This outdoor cover encloses a patrol robot's chassis; 100 are needed a year. From ground level at the robot's centre (x across, y to the rear), it rests, over a 3 mm frame, on M6 pillars 350 mm high at (±230, ±210) and (±175, ±212), and passes four 45 mm posts on a 434 mm radius, 30° either side of ahead and 37° either side of astern. A lid seals on a band between 484 × 468 and 508 × 492 mm, over an opening for servicing. The skirt clears a bumper beam reaching x ±298.5 and y ±432.5, and 50 mm kerbs. It takes M32 glands at (±218, 271), 22 mm rear panel units at x 0 and 55, height 305, charging sleeves of 20 mm at x ±40 and feet of 15 mm at ±65, height 138, plus corner lamps, 6 mm guard sleeves and safety-edge leads.

At 100 a year a shell 608 × 876 mm is too large to repay an injection mould, so 8 mm ABS sheet is formed into a hollow tool with a plug, for a nominal 3 mm wall. The tool's mouth is 0.517 m² and the formed surface about 1.20 m², so the sheet thins to 3.4 mm on average; 6.35 mm sheet would leave only 2.7 mm. The skirt has 1° of draft, the corners 22 mm radius and the upper edges 7 mm, so that the sheet releases and does not thin sharply.

The top lies at 356 mm. Toward both ends it falls by 8.5° to shed rain, with small level seats left for the two glands. The skirt ends 106 mm above the ground.

The service opening is a cross, 468 × 380 and 300 × 466 mm: it reaches far out, yet leaves material at the corners for the pillars.

ABS grows in the sun, by over 2 mm along this length for 30 K. The posts therefore get 47 mm holes and the 6 mm guard sleeves 9 mm holes. The service opening and the holes for posts and glands are routed; the rest are drilled in a jig.

The model, in build123d:

```python
"""Base shell."""

import math
from functools import cache
from build123d import *

WALL = 3  # nominal, after forming
DRAFT = 1  # of the upright walls
BASE_X, BASE_CORNER_Y, NOSE_X, NOSE_Y = 304, 392, 116, 438  # plan of the base at the bumper line
SKIRT_Z, BUMPER_Z, BROW_Z, BASE_TOP = 106, 122, 330, 356
BASE_CORNER_R, BASE_EDGE_R, BROW_SLOPE = 22, 7, 8.5
CHEEK = math.degrees(math.atan2(NOSE_Y - BASE_CORNER_Y, BASE_X - NOSE_X))  # the facets beside the nose
HATCH, HATCH_R = ((468, 380), (300, 466)), 15  # cross-shaped service opening under the lid
LAMP_Z = 278
LAMP_HOLES, LAMP_HOLE_D = (38, 56, 74, 92, 110), 12  # from the corner, behind the lens
EDGE_LEAD_Y = 172
EDGE_LEAD_Z = 115
EDGE_HOLE = 9
GUARD_SCREW = 36
GUARD_SCREW_Z = 143
GUARD_SLEEVE = (6, 4.2, 10)
STRUT_ANGLES = (30, -30, 143, -143)  # from straight ahead
FOOT_R = 434
PAD_D = 45
BASE_GLAND_AT = (218, 271)
GLAND_SEAT_D = 47  # a level seat for each gland and its nut, where the shell's top begins to fall
PILLARS = ((230, 210), (175, 212))
CONTACT_X = 40
CONTACT_Z = 138
CONTACT_SCREW_X = 65
CONTACT_FOOT_D = 15
CONTACT_SLEEVE = (20, 15)
KEY_SWITCH_AT, RESCUE_SOCKET_AT = (0, 305), (55, 305)
COVER_HOLE = 7
PANEL_PLAY = 0.3  # a panel hole over its barrel
HANGING = (Align.CENTER, Align.CENTER, Align.MAX)
CUT = Mode.SUBTRACT


def four(x, y):
    return [(x, -y), (-x, -y), (x, y), (-x, y)]


def both(x, y):
    return [(x, y), (-x, y)]


def shifted(points, at, angle=0):
    return [tuple(Vector(*p).rotate(Axis.Z, angle) + Vector(*at))[:2] for p in points]


def strut_points(radius, y=0):
    return [shifted([(radius, y)], (0, 0), angle - 90)[0] for angle in STRUT_ANGLES]


def discs(points, d, plane=0):
    """Circles on a plane, or at a height."""
    with BuildSketch(plane if isinstance(plane, Plane) else Plane.XY.offset(plane)) as sketch:
        with Locations(*points):
            Circle(d / 2)
    return sketch.sketch


def disc(d, plane=0):
    return discs([(0, 0)], d, plane)


def facet(origin, heading, rise):
    """A plane whose normal points to a compass heading (0 is +x) and rises by an angle; its y runs uphill."""
    turn = Rot(0, 0, heading + 90) * Rot(90 - rise, 0, 0)
    return Plane(Pos(*origin) * turn)


def uphill(plane, along, z):
    """The same plane, with its origin moved sideways and to the height z."""
    return Plane(plane.origin + plane.x_dir * along + plane.y_dir * ((z - plane.origin.Z) / plane.y_dir.Z), plane.x_dir, plane.z_dir)


def flank_face(sx, sy, along, z):
    """On the base's side, measured from the corner (sx, sy)."""
    return uphill(facet((sx * BASE_X, sy * BASE_CORNER_Y, BUMPER_Z), 90 - 90 * sx, DRAFT), -sx * sy * along, z)


def cheek_face(sx, sy, along, z):
    """On the facet between the corner (sx, sy) and the nose."""
    return uphill(facet((sx * BASE_X, sy * BASE_CORNER_Y, BUMPER_Z), sy * (90 - sx * CHEEK), DRAFT), sx * sy * along, z)


def nose_face(sy, x, z):
    return uphill(facet((x, sy * NOSE_Y, BUMPER_Z), 90 * sy, DRAFT), 0, z)


def brow_face(sx, sy):
    """One of the three facets that fall toward each end of the base, before its edges are rounded."""
    back = BASE_EDGE_R + lean_in(BROW_Z - BUMPER_Z)
    crease = NOSE_X - back * math.tan(math.radians(CHEEK / 2))
    return facet((sx * crease, sy * (NOSE_Y - back), BROW_Z), sy * (90 - sx * CHEEK), 90 - BROW_SLOPE)


def guard_seats(sx, sy):
    return [face(sx, sy, GUARD_SCREW, GUARD_SCREW_Z) for face in (flank_face, cheek_face)]


def edge_exits(s):
    """Where the leads of an end edge and a side edge pass the skirt."""
    return [nose_face(s, 0, EDGE_LEAD_Z), flank_face(s, s, BASE_CORNER_Y - EDGE_LEAD_Y, EDGE_LEAD_Z)]


def lean_in(rise):
    return rise * math.tan(math.radians(DRAFT))


@cache
def base_body(inset=0):
    low = SKIRT_Z - 12
    half = [(NOSE_X, -NOSE_Y), (BASE_X, -BASE_CORNER_Y), (BASE_X, BASE_CORNER_Y), (NOSE_X, NOSE_Y)]
    with BuildPart() as body:
        with BuildSketch(Plane.XY.offset(low)):
            Polygon(*half, *[(-x, -y) for x, y in half], align=None)
            offset(amount=-BASE_EDGE_R - lean_in(low - BUMPER_Z), kind=Kind.INTERSECTION)
        extrude(amount=BASE_TOP - BASE_EDGE_R - low, taper=DRAFT)
        fillet([e for e in body.edges() if abs(e.center().X) > 2 * NOSE_X and abs((e % 0).Z) > 0.9], BASE_CORNER_R - BASE_EDGE_R)
        for sy in (-1, 1):
            for sx in (-1, 0, 1):
                split(bisect_by=brow_face(sx, sy), keep=Keep.BOTTOM)
        offset(amount=BASE_EDGE_R - inset, kind=Kind.ARC)
        with Locations(*[(x, y, BASE_TOP - inset) for x, y in both(*BASE_GLAND_AT)]):
            Cone(GLAND_SEAT_D / 2 - inset / 4 + 15, GLAND_SEAT_D / 2 - inset / 4, 8, align=HANGING)
    return body.part


def base_drilled_holes():
    """Plane and diameter of each hole that is drilled in the jig."""
    holes = [(nose_face(1, *at), 22 + PANEL_PLAY) for at in (KEY_SWITCH_AT, RESCUE_SOCKET_AT)]
    holes += [(Plane((x, y, BASE_TOP)), COVER_HOLE) for at in PILLARS for x, y in four(*at)]
    for sx, sy in four(1, 1):
        holes += [(cheek_face(sx, sy, along, LAMP_Z), LAMP_HOLE_D) for along in LAMP_HOLES]
        holes += [(seat, GUARD_SLEEVE[0] + 3) for seat in guard_seats(sx, sy)]  # room for the shell to grow in the sun
    for s in (-1, 1):
        holes += [(plane, EDGE_HOLE) for plane in edge_exits(s)]
        holes += [(nose_face(1, s * CONTACT_X, CONTACT_Z), CONTACT_SLEEVE[0] + 2), (nose_face(1, s * CONTACT_SCREW_X, CONTACT_Z), CONTACT_FOOT_D + 2)]
    return holes


def hatch_plan(z=0):
    with BuildSketch(Plane.XY.offset(z)) as plan:
        for size in HATCH:
            Rectangle(*size)
        fillet(plan.vertices(), HATCH_R)
    return plan.sketch


def base_top_holes():
    return [(p, PAD_D + 2) for p in strut_points(FOOT_R)] + [(p, 32 + PANEL_PLAY) for p in both(*BASE_GLAND_AT)]


with BuildPart() as shell:
    add(base_body())
    add(base_body(WALL), mode=CUT)
    split(bisect_by=Plane.XY.offset(SKIRT_Z))
    extrude(hatch_plan(BASE_TOP), -2 * WALL, mode=CUT)
    for at, d in base_top_holes():
        extrude(discs([at], d, BASE_TOP), BROW_Z - BASE_TOP, mode=CUT)
    for plane, d in base_drilled_holes():
        extrude(disc(d, plane), 2 * WALL, both=True, mode=CUT)

result = shell.part
```
